A toy robot's clear blue hand is an open claw with a finger and a thumb, made as two halves that meet on a flat plane. This half has the locating pins. The same claw serves both arms, turned half round, so this half faces forward on one and backward on the other. Measured from the end of the forearm, the arm's closed opening is 7.9 mm deep and 8.8 mm wide at front and back, about 0.5 mm wider in the middle, through a wall about 1.8 mm thick, with free space behind. The other half has 1.9 mm sockets, 5 mm deep, 5.6 mm beyond the wrist, 6 mm to one side of the centre and 6.6 mm to the other. A child may pull on the claw with 90 N. It carries nothing. Yearly need: 200,000.

To serve both arms the wrist must fit either way round, so I centre a tang 8.6 mm wide on the claw and give this half 3.8 mm of its depth. Inside the arm it widens to a flange 12.6 mm across and 1.7 mm thick, which the forearm traps. The tang is solid: half of the 90 N pull over 8.6 x 3.8 mm is 1.4 MPa. The rest is a hollow shell with 1.3 mm walls, because a solid hand would sink and cool slowly. I mould it in translucent blue ABS, which can be joined to the other half with solvent cement. Two 1.8 mm pins stand 2.5 mm out of the joint and set the halves in line while it dries. They sit on bosses in the palm, close to the wrist. Two equal pins also go in with one half turned end for end, whatever their distances from the centre, but its finger and thumb then point up past the other half's wrist, which is plain to see before the cement dries.

CAD program (FreeCAD, mm):

```python
"""Claw pin half, placed as on the left arm with the arm hanging straight down.

The origin is on the shoulder's axis, z points up and -y forward. The forearm ends at z = -61; the halves meet at y = 0.
"""

import math
import FreeCAD as App
import Part
from FreeCAD import Vector

ARM_WALL = 1.6
CLAW_WALL = 1.3
DRAFT = 1.5
PIN_DRAFT = 0.6
PAST = 1.5  # a half shell's form runs this far past its parting
FOREARM = [(-59.2, 10.2, 9.3, 9.5, 4.2), (-47, 11.3, 8.4, 12, 4.2), (-36, 11.5, 8.2, 14.3, 4.2), (-28, 11.1, 8, 14, 4.2)]
WRIST_Z = -61
PALM = [(-78, 13.7, 11.6, 0, 3.6, -0.9), (-74.5, 14.4, 12.2, 0, 3.4, -0.8), (-68, 13.3, 12.3, 0, 3.1, -0.5),
        (-63.5, 11.2, 11, 0, 3, -0.2), (WRIST_Z - 0.2, 9.8, 9.6, 0, 3)]
FINGER = [(-98, 1.8, 7.8, 0, 2.8, 0.2), (-96, 3.1, 9, 0, 3, 1.2), (-90, 4, 10, 0, 3.2, 4.8), (-82, 4.4, 10.4, 0, 3.2, 7.6), (-73, 4, 10, 0, 3.2, 7.6)]
THUMB = [(-88.5, 1.8, 6, 0, 2.8, -11), (-86, 3, 7.6, 0, 3, -11), (-80, 3.4, 8.6, 0, 3, -10.6), (-73, 3.2, 8.4, 0, 3, -10)]
JAW_X, JAW_Z, JAW_W = -1.8, -72, 11.8
KNUCKLE_Z = -89.5
TANG_W, TANG_T, TANG_FLANGE = 8.6, 7.6, 2
CLAW_PINS, CLAW_PIN_D = [(6, -66.6), (-6.6, -66.6)], 1.8


def tan(angle):
    return math.tan(math.radians(angle))


def smooth(rows, count):
    """Rows at even steps, on curves that pass through the given rows without overshooting them."""
    rows = [(*row, 0, 0)[:7] for row in rows]
    steps = [math.hypot(b[0] - a[0], max(abs(b[i] - a[i]) for i in (1, 2, 3, 5))) for a, b in zip(rows, rows[1:])]
    rates = [[(v - u) / h for u, v in zip(a, b)] for a, b, h in zip(rows, rows[1:], steps)]
    slopes = [rates[0], *([2 * p * q / (p + q) if p * q > 0 else 0 for p, q in zip(a, b)] for a, b in zip(rates, rates[1:])), rates[-1]]
    out = []
    for i in range(count):
        s, k = i * sum(steps) / (count - 1), 0
        while k < len(steps) - 1 and s > steps[k]:
            s, k = s - steps[k], k + 1
        t, h = s / steps[k], steps[k]
        out.append([(1 + 2 * t) * (1 - t) ** 2 * a + t * (1 - t) ** 2 * h * p + t * t * (3 - 2 * t) * b + t * t * (t - 1) * h * q
                    for a, b, p, q in zip(rows[k], rows[k + 1], slopes[k], slopes[k + 1])])
    return out


def inset_rows(rows, inset, ends):
    """The rows of the surface that lies inset under the given one; ends moves the first and the last row inward."""
    rows, out = smooth(rows, 2 * len(rows) + 1), []
    for k, row in enumerate(rows):
        a, b = rows[max(k - 1, 0)], rows[min(k + 1, len(rows) - 1)]
        slopes = [(b[i] - a[i]) / (b[0] - a[0]) for i in (1, 2, 3)]
        mean, share = (slopes[0] + slopes[1]) / 2, k / (len(rows) - 1)
        rise = inset * mean / math.hypot(1, mean)
        rise += ends[0] * max(1 - 2 * share, 0) - ends[1] * max(2 * share - 1, 0)
        sizes = [max(row[i] - inset * math.hypot(1, s) + s * rise, 0.5) for i, s in zip((1, 2, 3), slopes)]
        out.append((row[0] + rise, *sizes, *row[4:]))
    return out


def squircle(angle, full):
    c, s = math.cos(angle), math.sin(angle)
    r = (abs(c) ** full + abs(s) ** full) ** (-1 / full)
    return r * c, r * s


def spline(points, start, end):
    """A cubic curve through the points, one unit of parameter apart, with the given derivatives at its ends."""
    last = len(points) - 1
    shares, slopes = [0], [start]
    for i in range(1, last):
        share = 1 / (4 - shares[-1])
        slopes.append(((points[i + 1] - points[i - 1]) * 3 - slopes[-1]) * share)
        shares.append(share)
    slopes.append(end)
    for i in range(last - 1, 0, -1):
        slopes[i] = slopes[i] - slopes[i + 1] * shares[i]
    poles = [points[0], points[0] + start * (1 / 3)]
    for i in range(1, last):
        poles.append(points[i] * 2 - points[i + 1] + (slopes[i] * 2 + slopes[i + 1]) * (1 / 3))
    poles += [points[-1] - end * (1 / 3), points[-1]]
    curve = Part.BSplineCurve()
    curve.buildFromPolesMultsKnots(poles, [4] + [1] * (last - 1) + [4], [float(i) for i in range(last + 1)], False, 3)
    return curve.toShape()


def half_form(rows, inset=0.0, ends=(0, 0), past=PAST):
    """A lofted body for one half shell, in front of the parting; its sides and ends have draft."""
    rows, wires = inset_rows(rows, inset, ends), []
    for k, (z, half, front, _, full, x, _) in enumerate(rows):
        depth = front + past
        lean = min(tan(DRAFT) * depth, 0.3 * half)
        tilt = tan(1) * depth * (1 - 2 * k / (len(rows) - 1))
        half += lean * past / depth
        units = [squircle(i * math.pi / 16, full) for i in range(17)]
        points = [Vector(x + (half - lean * v) * u, past - depth * v, z + tilt * (v - past / depth)) for u, v in units]
        leads = [Vector(-lean, -sign * depth, sign * tilt) * (math.pi / 16) for sign in (1, -1)]
        wires.append(Part.Wire([spline(points, *leads), Part.makeLine(points[-1], points[0])]))
    return Part.makeLoft(wires, True, False, False, 8)


def pad(x, z, y0, y1, draft=PIN_DRAFT):
    """A block over the ranges x and z that starts at y0 and tapers toward y1."""
    wires = []
    for y in (y0, y1):
        lean = abs(y - y0) * tan(draft)
        left, right, low, high = x[0] + lean, x[1] - lean, z[0] + lean, z[1] - lean
        wires.append(Part.makePolygon([Vector(left, y, low), Vector(right, y, low), Vector(right, y, high),
                                       Vector(left, y, high), Vector(left, y, low)]))
    return Part.makeLoft(wires, True, True)


def about(middle, size):
    return middle - size / 2, middle + size / 2


def cone(start, end, d, draft):
    run = end - start
    if not draft:
        return Part.makeCylinder(d / 2, run.Length, start, run)
    return Part.makeCone(d / 2, d / 2 + run.Length * tan(draft), run.Length, start, run)


def pins_y(spots, y0, y1, d, draft=PIN_DRAFT):
    """Bosses or core pins along y at (x, z): d across at y0, growing toward y1."""
    return [cone(Vector(x, y0, z), Vector(x, y1, z), d, draft) for x, z in spots]


def ellipse(y, major, minor):
    """The jaw's outline at y."""
    edge = Part.Ellipse(Vector(0, 0, 0), major, minor).toShape()
    edge.Placement = App.Placement(Vector(JAW_X, y, JAW_Z - 5), App.Rotation(Vector(1, 0, 0), 90))
    return Part.Wire([edge])


def claw_form(inset=0.0):
    """Palm, finger and thumb of the claw, in front of its parting."""
    form = half_form(PALM, inset, ends=(inset, 1.2 * inset))
    for rows in (FINGER, THUMB):
        form = form.fuse(half_form(rows[1:] if inset > CLAW_WALL / 2 else rows, inset, ends=(0.3 * inset, 0), past=2))
    jaw = Part.makeLoft([ellipse(3, JAW_W / 2 - 0.9 + inset, 5 + inset),
                         ellipse(-15, JAW_W / 2 + inset, 5.9 + inset)], True, True)
    return form.cut(jaw)


def claw_half():
    """Half a hollow claw with its wrist tang and two bosses, in front of the parting."""
    room = claw_form(CLAW_WALL)
    for boss in pins_y(CLAW_PINS, 3, -15, CLAW_PIN_D + 2):
        room = room.cut(boss)
    groove = pad((-2, 16), about(KNUCKLE_Z, 1), 1, -12, draft=-1)
    groove = groove.cut(half_form(FINGER, 0.35, past=2))
    inside = FOREARM[0][0] + ARM_WALL * 0.1 + 0.25
    half = claw_form()
    half = half.fuse(pad(about(0, TANG_W), (WRIST_Z - 1, inside + 1), 1, -TANG_T / 2, draft=1))
    half = half.fuse(pad(about(0, TANG_W + 2 * TANG_FLANGE), (inside, inside + 1.7), 1, -TANG_T / 2 - 1.5, draft=1))
    half = half.common(Part.makeBox(300, 100, 500, Vector(-150, -100, -150)))
    return half.cut(room).cut(groove)


result = claw_half()
for pin in pins_y(CLAW_PINS, -1, 2.5, CLAW_PIN_D, 0):
    result = result.fuse(pin)

Part.show(result)
```
